- Sets one end of a conveyor's idler roller, to tension the belt and make it run true.
- Datum: the end of the conveyor's side beam and the beam's outer face. The beam is a 40 mm profile with an 8.4 mm slot along that face.
- Axle screw: M8 x 55, button head 14 mm across. It passes through the beam into the roller, nominally 40 mm from the beam's end, and needs 10 mm of thread in the axle.
- The beam's hole lets it move 4 mm either way.
- Adjusting screw: M6, through a plate on the beam's end. Its axis is 7.5 mm out from the face, and it reaches 22 mm past the plate.
- Belt pull: about 450 N at each end.
- 40 a year.

The slide has to link two screws at right angles: the M6 pulls and the M8 follows, then clamps. A small steel block, 15 x 20 x 42 mm, does both. It is milled from bar and zinc plated.

The M6 axis lies 7.5 mm from the beam, so 15 mm of thickness puts the thread in the middle. The block begins 12 mm inside the beam's end. There the screw has 10 mm of thread, and from 6 to 14 mm over the whole adjustment. At 450 N, it is stressed by little more than 20 MPa.

The M8 head sits in a 15 mm pocket, 10 mm deep. The 5 mm floor left under it is what the length of the axle screw allows: 5 + 40 + 10 = 55 mm. The head is also out of the way of sleeves.

At 20 mm high, the block bears on 5.8 mm of beam either side of the slot, so clamping doesn't pull it in.

The model, in FreeCAD:

```python
"""Take-up slide. A screw from the beam's end draws it, and the idler's axle screw with it, against the belt; the axle screw then clamps it.

Z points out of the beam's end, and X away from its outer face. The block's end, z = 0, lies nominally 12 inside the beam's end; its side x = -7.5 lies on the beam's outer face.
"""

import FreeCAD as App
import Part
from FreeCAD import Vector

G14 = 13.16  # pipe thread G 1/4, ISO 228
PITCH = {3: 0.5, 4: 0.7, 5: 0.8, 6: 1, 8: 1.25, 10: 1.5, 12: 1.75, G14: 1.337, 16: 2, 20: 2.5, 24: 3, 32: 1.5, 36: 4, 45: 3, 60: 4}  # ISO 261
TAP_DRILL = {3: 2.5, 4: 3.3, 5: 4.2, 6: 5, 8: 6.8, 10: 8.5, 12: 10.2, G14: 11.8, 16: 14, 20: 17.5, 24: 21, 36: 32, 45: 42}
CLEAR = {3: 3.4, 4: 4.5, 5: 5.5, 6: 6.6, 8: 9, 10: 11, 12: 13.5, 16: 17.5, 20: 22, 36: 39}  # ISO 273
HEAD = {3: 5.5, 4: 7, 5: 8.5, 6: 10, 8: 13, 10: 16, 12: 18, 16: 24, 20: 30, 36: 54}  # ISO 4762
DRUM_IN = 40
TAKE_UP_SLIDE = (15, 20, 42)
TAKE_UP_FLOOR = 5
TAKE_UP_GAP = 12


def revolved(profile):
    points = [Vector(r, 0, z) for r, z in profile]
    face = Part.Face(Part.makePolygon(points + points[:1]))
    return face.revolve(Vector(0, 0, 0), Vector(0, 0, 1), 360)


def sink(shape, spot, way, profile):
    tool = revolved(profile)
    tool.Placement = App.Placement(spot, App.Rotation(Vector(0, 0, 1), way))
    return shape.cut(tool)


def tap(shape, spot, way, size, depth):
    """Blind threads; the tap drill runs three pitches further."""
    r, end = TAP_DRILL[size] / 2, depth + 3 * PITCH[size]
    return sink(shape, spot, way, [(0, -end - 0.6 * r), (r, -end), (r, -depth), (size / 2, -depth), (size / 2, 0), (0, 0)])


def counterbore(shape, spot, way, size, sunk, depth):
    r, head = CLEAR[size] / 2, (HEAD[size] + (1 if size < 8 else 2)) / 2
    return sink(shape, spot, way, [(0, -depth), (r, -depth), (r, -sunk), (head, -sunk), (head, 0), (0, 0)])


thickness, height, length = TAKE_UP_SLIDE
slide = Part.makeBox(thickness, height, length, Vector(-thickness / 2, -height / 2, -length))
slide = counterbore(slide, Vector(thickness / 2, 0, TAKE_UP_GAP - DRUM_IN), Vector(1, 0, 0), 8, thickness - TAKE_UP_FLOOR, thickness)
slide = tap(slide, Vector(0, 0, 0), Vector(0, 0, 1), 6, 15)

result = slide
Part.show(result)
```
